An electronics chassis in an underwater vehicle is held at its aft end by this piece, which also carries ballast. Seen along the hull's axis, with angles from the top, it meets a ring of 176 mm bore with M4 threads on a 93 mm radius at 113, 140, 220 and 247°. From its other side come two rails, 60 mm left and right, each with M4 threads 39 and 55 mm below the axis, under a deck 30 mm below it. Ballast of up to 1.8 kg hangs on two M6 studs at 80 mm radius, 25° to each side of the bottom, and must swing 7° each way to correct a list. The hull's bore is 202 mm, cables pass below the deck, and 36 pieces are needed a year.

All interfaces lie in one plane, so a flat plate does the job: 6 mm 6061-T6, laser-cut, with the screw holes drilled in a jig so that the rails line up.

The outline is a 199 mm disc cut off at deck level, which leaves 1.5 mm of room in the bore and keeps the space above free for electronics. Four plain holes meet the ring. The four rail screws are countersunk, which keeps their heads out of the cables' way. The ring does not ask for it: the heads end 86 mm from the axis, inside its bore of 88 mm radius.

The studs run in two curved slots, 6.6 mm wide and centred on the hull's axis. The ballast can then be turned to any angle within ±7° and clamped there, with no new holes. Between slots and deck a rounded window of 84 x 22 mm passes the cables, and more than 6 mm of metal remains between window and slots.

CAD program (FreeCAD, mm):

```python
"""Aft frame."""

import math
import FreeCAD as App
import Part
from FreeCAD import Vector

CHASSIS_PCR = 93
CHASSIS_SCREWS = (113, 140, 220, 247)
TRIM_BOLT_R, TRIM_BOLT_SPREAD = 80, 25  # the ballast's studs: radius, and degrees to each side of the bottom
KEEL_SWING = 7
SHEET = 2
DECK_Z = -30
FRAME_R = 99.5
FRAME_T = 6
FRAME_WINDOW = (84, 22, -50)  # width, height and middle of an aft frame's
RAIL_H = 30
RAIL_Y = 60
RAIL_SCREW_Z = 8
RAIL_Z = DECK_Z - SHEET - RAIL_H / 2
CLEARANCE = {3: 3.4, 4: 4.5, 5: 5.5, 6: 6.6}
SUNK_HEAD = 2.24  # ISO 10642, head over thread diameter
SIDES = (-1, 1)
TRAY_RAILS = [(side * RAIL_Y, RAIL_Z) for side in SIDES]


def chassis_points(clocks):
    return [(CHASSIS_PCR * math.sin(math.radians(clock)), CHASSIS_PCR * math.cos(math.radians(clock))) for clock in clocks]


def rail_screws(rails, z):
    """Two into the end of each rail, in the plane of a frame."""
    return [Vector(y, height + side * RAIL_SCREW_Z, z) for y, height in rails for side in SIDES]


def clear_hole(d):
    """A clearance hole through a frame, up from z = 0."""
    return Part.makeCylinder(CLEARANCE[d] / 2, FRAME_T + 2, Vector(0, 0, -1))


def sunk_hole(d):
    """A clearance hole through a frame, up from z = 0, with a 90 degree countersink at the bottom."""
    r, lip, over = CLEARANCE[d] / 2, (SUNK_HEAD * d + 0.2) / 2, 0.6
    outline = Part.makePolygon([
        Vector(0, 0, -over),
        Vector(lip + over, 0, -over),
        Vector(r, 0, lip - r),
        Vector(r, 0, FRAME_T + 1),
        Vector(0, 0, FRAME_T + 1),
        Vector(0, 0, -over),
    ])
    return Part.Face(outline).revolve(Vector(0, 0, 0), Vector(0, 0, 1), 360)


def through(edges):
    """A cutter through the frame from a closed outline at z = 0."""
    face = Part.Face(Part.Wire(edges))
    face.translate(Vector(0, 0, -1))
    return face.extrude(Vector(0, 0, FRAME_T + 2))


def window(width, height, middle):
    r = height / 2
    x = width / 2 - r
    low, high = middle - r, middle + r
    return through([
        Part.LineSegment(Vector(-x, low, 0), Vector(x, low, 0)).toShape(),
        Part.Arc(Vector(x, low, 0), Vector(x + r, middle, 0), Vector(x, high, 0)).toShape(),
        Part.LineSegment(Vector(x, high, 0), Vector(-x, high, 0)).toShape(),
        Part.Arc(Vector(-x, high, 0), Vector(-x - r, middle, 0), Vector(-x, low, 0)).toShape(),
    ])


def polar(radius, angle):
    return Vector(radius * math.cos(math.radians(angle)), radius * math.sin(math.radians(angle)), 0)


def arc_slot(radius, angle, swing, width):
    """A round-ended slot along an arc about the origin, swing degrees to each side of angle."""
    r = width / 2
    inner, outer = radius - r, radius + r
    start, end = angle - swing, angle + swing
    start_tip = polar(radius, start) + polar(r, start - 90)
    end_tip = polar(radius, end) + polar(r, end + 90)
    return through([
        Part.Arc(polar(outer, start), polar(outer, angle), polar(outer, end)).toShape(),
        Part.Arc(polar(outer, end), end_tip, polar(inner, end)).toShape(),
        Part.Arc(polar(inner, end), polar(inner, angle), polar(inner, start)).toShape(),
        Part.Arc(polar(inner, start), start_tip, polar(outer, start)).toShape(),
    ])


def frame_below(top):
    disc = Part.makeCylinder(FRAME_R, FRAME_T)
    keep = Part.makeBox(2 * FRAME_R + 2, 2 * FRAME_R, FRAME_T + 2, Vector(-FRAME_R - 1, top - 2 * FRAME_R, -1))
    return disc.common(keep)


cuts = [window(*FRAME_WINDOW)]
for side in SIDES:
    cuts.append(arc_slot(TRIM_BOLT_R, 270 + side * TRIM_BOLT_SPREAD, KEEL_SWING, CLEARANCE[6]))
for y, z in chassis_points(CHASSIS_SCREWS):
    cuts.append(clear_hole(4).translated(Vector(y, z, 0)))
for place in rail_screws(TRAY_RAILS, 0):
    cuts.append(sunk_hole(4).translated(place))

result = frame_below(DECK_Z).cut(cuts).removeSplitter()
Part.show(result)
```
